Design the impeller of a water pump: 27 m³/h at 41 m, at 3,500 rpm, anticlockwise seen from the inlet, passing 6 mm debris; 1,500 a year at low cost. Take the middle of its outlet as zero, forwards to the inlet. It sits on a 22.21 shaft that ends at +3, with a round-ended 4.76 square key from -28 to 0, and carries 15.3 N m. Behind, it presses on a sleeve, 31.75 across, and backs a seal spring at -31. In front, a washer of 32 and a 3/8 in screw clamp it. Two fixed bronze rings, about 73.94 in bore, lie from -22.5 to -10.5 and from 19.5 to 31.5. The housing's back wall stands at -10.5, its front wall at 10.5 by the rim, sloping 8° forwards towards the front ring, and its nearest rim wall at 88.5 radius. The shaft's bearing should see little end thrust.

Head sets the diameter: 162 gives a rim speed of 29.7 m/s, good for about 49 m at no flow and, by estimate, 41 m at duty. Debris sets the width, 8 at the rim. Six vanes, 4.5 thick, sweep back through 88°.

It is sand cast in grey iron, cheaper than bronze, round one core for the waterways. Shrouds of 4 suit that process. Skirts and rim are then turned true to the bore, and the keyway is broached.

To limit thrust, skirts of 73.5 run in both rings, and six 7 mm holes connect the space inside the rear skirt to the eye. Their 231 mm² is over four times the rear ring's gap, so the pressure there stays low.

The hub runs from -31 to +4, 1 beyond the shaft's end, so the washer clamps the hub and not the shaft. On the key's flanks the torque makes 1,380 N, about 28 MPa.

The part in CadQuery (millimetres):

```python
"""Impeller. Its zero is the middle of its outlet, with Z forwards to the inlet.

COLLAR_END, SHAFT_END and the names in _AT count from the motor's face, 105 behind that zero.
"""

from math import cos, hypot, radians, sin, tan
import cadquery as cq

INCH = 25.4
EDGE = 0.5
STOCK = 2.5
HUB_BORE = 7 / 8 * INCH
COLLAR_END = 16
SHAFT_END = 108
KEY = 3 / 16 * INCH
KEYWAY_TOP = 13.4
SLEEVE_L = 58
HUB_AT = COLLAR_END + SLEEVE_L
VOLUTE_AT = 108
SETBACK = 3  # the impeller lies so far behind the middle of the housing's spiral
IMPELLER_AT = VOLUTE_AT - SETBACK
IMPELLER_D = 162
VANE_W = 8
SHROUD_T = 4
SHROUD_SLOPE = 8
SHROUD_BACK = -VANE_W / 2 - SHROUD_T
EYE_D, EYE_END, SKIRT_D, SKIRT_END = 64, 30, 73.5, -21
HUB_D, HUB_BACK, HUB_FRONT, WEB_BACK = 37, HUB_AT - IMPELLER_AT, SHAFT_END + 1 - IMPELLER_AT, -10
VANES, VANE_T, VANE_LINE = 6, 4.5, ((40, -13), (58, -60), (81, -101))  # radius and angle along a vane
BALANCE_HOLES, BALANCE_D, BALANCE_R = 6, 7, 25.5
WASHER_D = 32


def polar(radius, angle):
    return radius * cos(radians(angle)), radius * sin(radians(angle))


def outline(*corners):
    """A closed outline, a half section (r, z); a third number rounds that corner."""
    points = [corner[:2] for corner in corners]
    sketch = cq.Sketch().polygon(points + points[:1])
    for u, v, radius in (corner for corner in corners if len(corner) == 3):
        sketch = sketch.reset().vertices(cq.NearestToPointSelector((u, v, 0))).fillet(radius)
    return sketch.reset()


def revolved(sketch):
    """The half section turned about the shaft's axis."""
    return cq.Workplane("XZ").placeSketch(sketch).revolve(360, (0, 0, 0), (0, 1, 0))


def shroud(radius, ahead=0):
    """The point (r, z) on the wet side of the impeller's front shroud, or so far ahead of it."""
    return radius, VANE_W / 2 + ahead + (IMPELLER_D / 2 - radius) * tan(radians(SHROUD_SLOPE))


def waterways():
    """The impeller's eye, and the passages between its vanes."""
    rim = IMPELLER_D / 2 + 2 * STOCK
    start, middle, end = (polar(*point) for point in VANE_LINE)
    vane = (
        cq.Workplane("XY", origin=(0, 0, SHROUD_BACK))
        .moveTo(*start)
        .threePointArc(middle, end)
        .offset2D(VANE_T / 2)
        .extrude(EYE_END)
    )
    room = revolved(
        outline((0, HUB_FRONT + STOCK), (WASHER_D / 2 - 1.5, HUB_FRONT + STOCK), (WASHER_D / 2 + 5, -VANE_W / 2, 6),
                (rim, -VANE_W / 2), shroud(rim), (*shroud(EYE_D / 2), 4), (EYE_D / 2, EYE_END), (0, EYE_END))
    )
    for i in range(VANES):
        room = room.cut(vane.rotate((0, 0, 0), (0, 0, 1), i * 360 / VANES))
    # the vanes' roots: curved edges whose centres lie away from the axis
    return (
        room.edges()
        .filter(lambda e: e.geomType() != "LINE" and hypot(e.Center().x, e.Center().y) > EYE_D / 2)
        .fillet(2)
    )


rim, skirt = IMPELLER_D / 2, SKIRT_D / 2
impeller = revolved(
    outline((0, HUB_BACK), (HUB_D / 2, HUB_BACK), (HUB_D / 2 + 1, WEB_BACK, 3), (EYE_D / 2 - 0.5, WEB_BACK, 3),
            (EYE_D / 2, SKIRT_END), (skirt - EDGE, SKIRT_END), (skirt, SKIRT_END + EDGE), (skirt, SHROUD_BACK),
            (rim, SHROUD_BACK), shroud(rim, SHROUD_T), shroud(skirt, SHROUD_T),
            (skirt, EYE_END - EDGE), (skirt - EDGE, EYE_END), (0, EYE_END))
)
seat = cq.Workplane("XY", origin=(0, 0, HUB_FRONT)).circle(HUB_D / 2).extrude(2 * STOCK)  # the washer's seat
bore = cq.Workplane("XY").circle(HUB_BORE / 2).extrude(IMPELLER_D / 2, both=True)
keyway = cq.Workplane("XY").box(KEY, KEYWAY_TOP, IMPELLER_D, centered=(True, False, True))
balance = (
    cq.Workplane("XY")
    .polarArray(BALANCE_R, 0, 360, BALANCE_HOLES)
    .circle(BALANCE_D / 2)
    .extrude(IMPELLER_D / 2, both=True)
)

result = impeller.cut(waterways()).cut(seat).cut(bore).cut(keyway).cut(balance)
```
